Four small valves have to share one air outlet in the side of a case, at +80 and -55 kPa. Datum: on the outlet's axis, x outward, z up.

- Case wall: outer face at x 57.1, 2.2 thick, hole 10.2. The part is lowered in behind it with all four valves already on its underside, then slid out 3.4 mm together with them.
- Valve barbs point up, 3.2 mm with 3.8 crests, 5 long, with a 3 x 1.5 O-ring at the foot. Feet at x 3.5, 17, 34, 46.5 and z -8, -14, -14, -9.
- The middle two valves are loose blocks, 15 wide, y -4 to -22, top at z -10.2; hold them down and square.
- Bosses for 2.9 mm screws: (0.5, -10.5) and (48.5, -10.5), top at z -2.
- Hose plug: 5.4 mm stem, 8.5 long, 4 x 1 O-rings 4.5 and 6.9 mm from its shoulder. It should click in and pull out by hand.

Yearly quantity: 20,000.

A single gallery along the outlet's axis, with a riser down to each barb, leaves no hoses between the valves. I mould it in acetal, which is springy enough to be stripped off the bead that forms the plug's click groove, about 0.1 mm deep.

Each riser ends in a 5.5 mm seat. With a 3.2 mm barb that leaves 1.15 mm for a 1.5 mm ring, a squeeze of 23%. A 0.3 mm lead-in starts the ring. The gallery's bore tapers from 5 to 4 mm so that its core can be drawn.

The nose is 10 mm across and ends at x 57.8, just proud of the wall; slid back by 3.4 mm it clears the inner face. Its bore, 5.6 to 5.75 mm, takes the plug, and the groove lies 6.9 mm deep for the second ring.

A 2 mm plate reaches the bosses. Below it a rib stops 0.1 mm above the two loose valves, and fins stand in the 2 mm gap between them and outside them to keep them square. The fins are 1.9 mm wide at the plate and, with their draft, 1.7 to 1.6 mm beside the valves. That leaves about 0.15 mm a side, 13 mm from the barb, so a valve can turn by less than 1°.

The model, in build123d:

```python
"""Manifold. One gallery along x that ends in the air port, with a socket under it for each of the four valves."""

from build123d import *

LOW = (Align.CENTER, Align.CENTER, Align.MIN)
UNIT = 115
WALL = 2.2
BOTTOM = 1
FLOOR = BOTTOM + WALL
PORT_Y = -3
PORT_Z = 27
RIB = 1.4
CLEAR = 3.2
PIN_TAPER = 0.01
BARB_CREST = 3.8
VALVE = (15, 18, 13.6)
VALVE_SEAT = 3
VALVE_PITCH = 17
VALVES_X, VALVE_Z = (2 * VALVE_PITCH, VALVE_PITCH), FLOOR + VALVE[2] / 2
RELIEF_X, RELIEF_CAN, DUMP_X, DUMP_CAN, RAIL_Z = 46.5, (9, 13), 3.5, (11, 14), 5  # both stand on rails that keep their vents open
SEATS = (*[(x, VALVE_Z + VALVE_SEAT) for x in VALVES_X], (RELIEF_X, RAIL_Z + RELIEF_CAN[1]), (DUMP_X, RAIL_Z + DUMP_CAN[1]))  # the foot of each upright barb
GALLERY_D, GALLERY_BORE, GALLERY_END, RISER_D, RISER_BORE = 7.8, (4, 5), 1, 7.2, 4
SEAL_SEAT = (5.5, 2)
SEAT_GAP = 0.1
LEAD_IN = 0.3
PLATE_T = 2
PLATE_EDGE = 3.5
MANIFOLD_SCREWS = ((0.5, -13.5), (48.5, -13.5))
GLAND = (4.2, 1.5)
GLANDS_Z = (-4.5, -6.9)
PORT_X, PORT_D, PORT_LEN = 57.8, 10, 6  # the manifold's nose passes through the wall and takes the hose plug
PORT_BORE, PORT_DEEP, PORT_MOUTH, DETENT_D = (5.6, 5.75), 8.8, 6.8, 5.85


def gallery(reach):
    """The manifold's bore, from its blind end out through the plug's socket and its detent groove."""
    floor, detent, r = PORT_X - PORT_DEEP, PORT_X + GLANDS_Z[1], PORT_BORE[0] / 2
    with BuildPart() as bore:
        with BuildSketch():
            Polygon((GALLERY_END, 0), (reach, 0), (reach, PORT_MOUTH / 2), (PORT_X, PORT_MOUTH / 2), (PORT_X - 1, PORT_BORE[1] / 2), (floor, r),
                    (floor, GALLERY_BORE[1] / 2), (GALLERY_END, GALLERY_BORE[0] / 2), align=None)
            with Locations((detent, r)):
                Trapezoid(GLAND[1], DETENT_D / 2 - r, 35, align=(Align.CENTER, Align.MIN))
        revolve(axis=Axis.X)
    return bore.part


screws = [(x, y - PORT_Y) for x, y in MANIFOLD_SCREWS]
(left, rib_y), (right, _) = screws
under, middle, r = Plane.XY.offset(-PLATE_T), sum(VALVES_X) / 2, GALLERY_D / 2
rib = PORT_Z - PLATE_T - FLOOR - VALVE[2] - SEAT_GAP
with BuildPart() as manifold:
    with BuildSketch():
        Polygon((GALLERY_END - PLATE_T, 0), (PORT_X, 0), (PORT_X, PORT_D / 2 - LEAD_IN), (PORT_X - LEAD_IN, PORT_D / 2), (PORT_X - PORT_LEN, PORT_D / 2),
                (PORT_X - PORT_LEN - 1, r), (GALLERY_END - PLATE_T, r), align=None)
    revolve(axis=Axis.X)
    with BuildSketch(), Locations(((left + right) / 2, rib_y - PLATE_EDGE)):
        RectangleRounded(right - left + 2 * PLATE_EDGE, PLATE_EDGE - rib_y, PLATE_EDGE, align=(Align.CENTER, Align.MIN))
    extrude(amount=-PLATE_T)
    with BuildSketch(under), Locations((middle, rib_y)):  # rib that holds both 3/2 valves down
        Rectangle(2 * VALVE_PITCH, RIB)
    extrude(amount=-rib, taper=0.7)
    with BuildSketch(under), Locations((middle, rib_y)), GridLocations(VALVE_PITCH, 0, 3, 1):  # and fins that clock them
        Rectangle(VALVE_PITCH - VALVE[0] - SEAT_GAP, 5)
    extrude(amount=-rib - 3, taper=0.7)
    chamfer(manifold.edges().group_by(Axis.Z)[0], LEAD_IN)
    for x, z in SEATS:
        drop = PORT_Z - z - SEAT_GAP
        with Locations((x, 0, -drop)):
            Cone(RISER_D / 2, RISER_D / 2 + PIN_TAPER * drop, drop, align=LOW)
            Cone(RISER_BORE / 2, BARB_CREST / 2 - PIN_TAPER * drop, drop, align=LOW, mode=Mode.SUBTRACT)
            Cylinder(SEAL_SEAT[0] / 2, SEAL_SEAT[1], align=LOW, mode=Mode.SUBTRACT)
            Cone(SEAL_SEAT[0] / 2 + LEAD_IN, SEAL_SEAT[0] / 2, LEAD_IN, align=LOW, mode=Mode.SUBTRACT)
    add(gallery(UNIT), mode=Mode.SUBTRACT)
    with Locations(*screws):
        Hole(CLEAR / 2)

result = manifold.part
```
